Design the foot of a suction pool cleaner: it gathers water from below and from both sides, and leads it up into a valve body. Datum: floor at Z 0 on the disc's axis, X forward; mm.
- Valve body: meets the foot on planes through (X, Z) = (-6.5, 81), (24.5, 36.5), (49.5, 43.5). It is 49.3 wide inside at the middle point and narrows by 0.6 degrees a side going up at 45 degrees. Outside it is 54 wide. Its roof, 3.2 thick, climbs forward at 23 degrees, with its underside through (-6.5, 78.1).
- Sole: four seats at Z 9.7, radius 46.5, at 67.5, 112.5, 247.5 and 292.5 degrees. Screws 3.5 x 10, heads bearing at Z 7.7. Its neck is 110 inside and ends at Z 17.5.
- Disc: its collar, 117 inside and 122 outside, reaches Z 16.5 and must not ride up.
- Baffle: 43.4 wide, front edges at X 46.8. Two fingers hook over sills at Z 68; one such screw at X 50.7, seat at Z 13.5.
- 12 mm seeds enter from both sides above the disc.
- A 50 N sideways shove at X 378, Z 411.
- Pool water, sun; 50,000 a year.

Two neighbours hang from this part, one turns under it and one stands on it, so I start from a flange 124 mm across and 2.5 mm thick. It covers the disc's 122 mm collar with 1 mm of play above it.

Under the flange a ring 2 mm deep pilots the sole's neck with 0.4 mm of play. Four 7.5 mm bosses with 2.8 mm pilots give the sole's screws 8 mm of thread; a fifth takes the baffle.

Above the flange, two arched windows about 14 mm high let a 12 mm seed through, each under a flared hood. Smaller windows higher up give the sills for the baffle's fingers.

The shove puts its moment through the joint with the valve body. Butt faces alone would leave little area for cement, so two tongues reach 6 mm up inside, with a gap of 0.03 to 0.09 mm and a chamfered lead-in.

It is injection moulded in ASA, which bears sun and takes solvent cement. The core forms the waterway and two side slides form the windows.

The model, in CadQuery:

```python
"""Foot."""

import math
import cadquery as cq

MAST_ANGLE, MAST_HEIGHT = 45, 33
WALL, DRAFT, LEAD_IN = 2.5, 0.6, 0.6
FLANGE_R, FLANGE_TOP = 62, 20
BACK_ROWS = [(15, -52.5, -38, 28, -30.5, 32.8), (55, -31, -24, 29.5, -20.5, 32), (85, -12, -5.5, 27, -2.5, 31.4)]
CHEEK_FLARE, LEG_FRONT, LEG_HALF = 9, 49.3, 24.6
ARCH = [(-26, 14), (-20, 35, 12), (25.6, 34, 4), (25.3, 14)]
HOOD_BACK, HOOD_HALF, HOOD_Z, HOOD_TOP = -15, 30.3, 36, 45
ROOF_BLEND, FLANGE_BLEND = 5, 1.5
LATCH_X, LATCH_Y, LATCH_SILL, LATCH_H = -11.5, 17, 68, 4.5
SEAM = [(-6.5, 81), (24.5, 36.5), (49.5, 43.5)]  # foot and valve body are two mouldings that meet on the side creases
TONGUE, TONGUE_BACK, PILOT_H, PILOT_PLAY = 6, (-14, 75), 2, 0.4
TONGUE_DRAFT = 0.75  # going up at 45 degrees, close to the valve body's 0.6, so that the tongues lie close on its walls for the cement
SCREW_LENGTH = 10
PILOT_D = 2.8
BOSS_D = 7.5
SCREW_R = 46.5
SCREW_ANGLES = (67.5, 112.5, 247.5, 292.5)
SCREW_Z = 7.7
WELL_FLOOR = 2
BAFFLE_SCREW_X, EAR_Z = 50.7, 11
NECK_R = 57.5
BODY_HALF = 27
BODY_WALL = 3.2
BODY_TOP = 150
VEE_HALF, VEE_TILT = 20, 2
NOTCH_S = 107
NOTCH_R = 4


def sin(degrees):
    return math.sin(math.radians(degrees))


def cos(degrees):
    return math.cos(math.radians(degrees))


def tan(degrees):
    return math.tan(math.radians(degrees))


SLOPE = tan(DRAFT)
MAST = cq.Plane(origin=(0, 0, MAST_HEIGHT), xDir=(-sin(MAST_ANGLE), 0, cos(MAST_ANGLE)), normal=(cos(MAST_ANGLE), 0, sin(MAST_ANGLE)))
NOTCH = MAST.toWorldCoords((0, 0, NOTCH_S))
ROOF_ANGLE = MAST_ANGLE - VEE_TILT - VEE_HALF
FLANGE_Z = FLANGE_TOP - WALL
SOLE_SCREWS = [(SCREW_R * cos(a), SCREW_R * sin(a)) for a in SCREW_ANGLES]


def outline(points):
    """A face through these corners; a third number rounds that corner."""
    corners = [p[:2] for p in points]
    sketch = cq.Sketch().polygon([*corners, corners[0]])
    for x, y, radius in (p for p in points if len(p) == 3):
        sketch = sketch.reset().vertices(cq.selectors.NearestToPointSelector((x, y, 0))).fillet(radius)
    return sketch


def prism(points, plane="XZ", half=100):
    """An outline drawn out to both sides of its plane."""
    return cq.Workplane(plane).workplane(offset=-half).placeSketch(outline(points)).extrude(2 * half)


def turned(points):
    """An outline of radii and heights, revolved about Z."""
    return cq.Workplane("XZ").placeSketch(outline(points)).revolve(360, (0, 0, 0), (0, 1, 0))


def taper(half, z0, z1, draft=DRAFT):
    """A slab across Y that is 2 x half wide at z0 and narrows by the draft toward z1."""
    far = half - abs(z1 - z0) * tan(draft)
    return prism([(-half, z0), (half, z0), (far, z1), (-far, z1)], "YZ", 200)


def vee_point(angle, out, x):
    """The point at x on a line at this angle that passes so far above NOTCH, the centre of the rounded corner where the valve body's roof and front wall meet inside."""
    return x, NOTCH.z + (x - NOTCH.x) * tan(angle) + out / cos(angle)


def seam_point(leg, out, x):
    """The point at x on the crease (leg 0) or the step (leg 1) of the seam, moved out toward the valve body."""
    (x0, z0), (x1, z1) = SEAM[leg:leg + 2]
    rise = (z1 - z0) / (x1 - x0)
    return x, z0 + (x - x0) * rise + out * math.hypot(1, rise)


def tower(inset):
    """The foot's back wall and flaring cheeks as a solid, so far inside their outer faces."""
    (x0, z0), (x1, z1) = SEAM[:2]
    crease = cq.Plane(origin=(x0, 0, z0), xDir=(z1 - z0, 0, x0 - x1), normal=(x1 - x0, 0, z1 - z0))
    half, front = BODY_HALF - inset, SEAM[1][0] - inset
    flare = [(inset, half + inset * tan(CHEEK_FLARE)), (120, half + 120 * tan(CHEEK_FLARE))]
    roof = NOTCH_R + (0 if inset else BODY_WALL - BODY_HALF * SLOPE)
    rows = []
    for z, middle, corner_x, corner_y, cheek_x, cheek_y in BACK_ROWS:
        corner, cheek = (corner_x + inset, corner_y - 0.7 * inset), (cheek_x + 0.7 * inset, cheek_y - inset)
        side = [cheek, (front + (SEAM[1][1] - z) * 2 * SLOPE, cheek[1])]
        rows.append(
            cq.Workplane("XY", origin=(0, 0, z))
            .moveTo(*corner)
            .threePointArc((middle + 1.15 * inset, 0), (corner[0], -corner[1]))
            .polyline([*[(x, -y) for x, y in side], *reversed(side)], includeCurrent=True)
            .close()
            .val()
        )
    part = (
        cq.Workplane(obj=cq.Solid.makeLoft(rows))
        .intersect(prism([*flare, *[(x, -y) for x, y in reversed(flare)]], crease, 120))
        .intersect(prism([vee_point(ROOF_ANGLE, roof, -70), vee_point(ROOF_ANGLE, roof, 60), (60, 0), (-70, 0)]))
    )
    if not inset:
        part = part.faces(">Z").edges("<X").fillet(ROOF_BLEND)
    return part


def foot_room():
    """The waterway through the foot, wide under the cheeks and narrow between leg and tongues."""
    back, front, base = TONGUE_BACK[0] - 1, LEG_FRONT - WALL, BACK_ROWS[0][0]
    return (
        prism([(back, base), (front, base), (front - 1, vee_point(ROOF_ANGLE, NOTCH_R, front - 1)[1]), vee_point(ROOF_ANGLE, NOTCH_R, back + 5), (back, BACK_ROWS[1][0])])
        .intersect(taper(LEG_HALF - WALL + 0.2, base, 120))
        .union(tower(WALL))
    )


def foot_windows(reach=40):
    """The side window and the latch window of the -Y side, widening outward."""
    latch = [(LATCH_X - 12, LATCH_SILL), (LATCH_X, LATCH_SILL, 1), (LATCH_X, LATCH_SILL + LATCH_H, 1), (LATCH_X - 12, LATCH_SILL + LATCH_H)]
    side_window = cq.Workplane("XZ").workplane(offset=LEG_HALF - 5).placeSketch(outline(ARCH)).extrude(reach, taper=-2)
    latch_window = cq.Workplane("XZ").workplane(offset=LATCH_Y).placeSketch(outline(latch)).extrude(reach, taper=-1)
    return side_window.union(latch_window)


def hoods():
    """A lip flares out of each cheek over its side window."""
    side = [(HOOD_HALF + 0.2, FLANGE_TOP + 5), (HOOD_HALF, HOOD_Z), (LEG_HALF + 1, HOOD_TOP + 2)]
    front = SEAM[1][0] + (SEAM[1][1] - FLANGE_Z) * 2 * SLOPE
    return prism([*side, *[(-y, z) for y, z in reversed(side)]], "YZ").intersect(
        prism([(HOOD_BACK, FLANGE_Z), (front, FLANGE_Z), SEAM[1], seam_point(0, 0, 0), (HOOD_BACK, HOOD_TOP + 5)])
    )


def screw_boss(face, seat):
    """The boss for a screw whose head bears at face; it hangs from the flange down to seat. And its pilot hole."""
    floor, pilot = face + SCREW_LENGTH + 0.6, PILOT_D / 2
    top = max(floor + 1.8, FLANGE_TOP) - 0.5
    boss = turned([(0, seat), (BOSS_D / 2 - (FLANGE_Z - seat) * SLOPE, seat), (BOSS_D / 2, FLANGE_Z), (BOSS_D / 2 - 0.1, top, 0.8), (0, top)])
    hole = turned([(0, seat), (pilot + LEAD_IN, seat), (pilot + 0.05, seat + LEAD_IN), (pilot + 0.05 - (floor - seat) * SLOPE, floor), (0, floor)])
    return boss, hole


base, (roof_x, _), (step_x, _) = BACK_ROWS[0][0], SEAM[0], SEAM[1]
wall_x, ring = LEG_FRONT - WALL - 1.3, NECK_R - WALL - PILOT_PLAY
knee = MAST.toLocalCoords(cq.Vector(step_x, 0, SEAM[1][1])).z

# the front leg, and the tongues that go up inside the valve body, with a lead-in along their tips
foot = prism([(0, base), (LEG_FRONT, base), seam_point(1, 0, LEG_FRONT - 0.5), seam_point(1, 0, wall_x), seam_point(1, TONGUE, wall_x - 1.5),
              seam_point(1, TONGUE, step_x + WALL), seam_point(0, TONGUE, roof_x + TONGUE + 1.5), vee_point(ROOF_ANGLE, NOTCH_R - 0.7, roof_x + 1.5),
              TONGUE_BACK, (0, HOOD_TOP + WALL)])
tongue_slab = taper(LEG_HALF + 40 * tan(TONGUE_DRAFT), knee - 40, BODY_TOP, TONGUE_DRAFT)
foot = foot.intersect(cq.Workplane(obj=tongue_slab.val().moved(cq.Location(MAST))))
tips = cq.selectors.BoxSelector((1, -100, SEAM[2][1]), (wall_x - TONGUE, 100, LATCH_SILL))
foot = (
    foot.edges(tips)
    .chamfer(LEAD_IN)
    .union(tower(0))
    .union(hoods())
    .cut(foot_windows())
    .cut(foot_windows().mirror("XZ"))
    .cut(cq.Workplane("XY").box(300, 300, FLANGE_Z + 1, centered=(True, True, False)))
)

# the flange, crowned for draft, and under it the pilot for the sole's neck
foot = foot.union(turned([(0, FLANGE_Z), (FLANGE_R, FLANGE_Z), (FLANGE_R - 0.03, FLANGE_TOP - 0.4, 0.8), (0, FLANGE_TOP + 0.7)]))
back_foot = cq.selectors.BoxSelector((-FLANGE_R, -FLANGE_R, FLANGE_Z), (ARCH[0][0], FLANGE_R, FLANGE_TOP + 1))
foot = (
    foot.edges(back_foot)
    .fillet(FLANGE_BLEND)
    .union(turned([(ring - 1.6, FLANGE_Z), (ring, FLANGE_Z), (ring - 0.05, FLANGE_Z - PILOT_H + 0.5), (ring - 0.5, FLANGE_Z - PILOT_H), (ring - 1.5, FLANGE_Z - PILOT_H)]))
    .cut(foot_room())
)

# four bosses for the sole, and one for the baffle, which rises through the flange in front of the leg
for places, face, seat in ((SOLE_SCREWS, SCREW_Z, SCREW_Z + WELL_FLOOR), ([(BAFFLE_SCREW_X, 0)], EAR_Z, EAR_Z + WALL)):
    boss, hole = screw_boss(face, seat)
    for x, y in places:
        foot = foot.union(boss.translate((x, y, 0))).cut(hole.translate((x, y, 0)))

result = foot
```
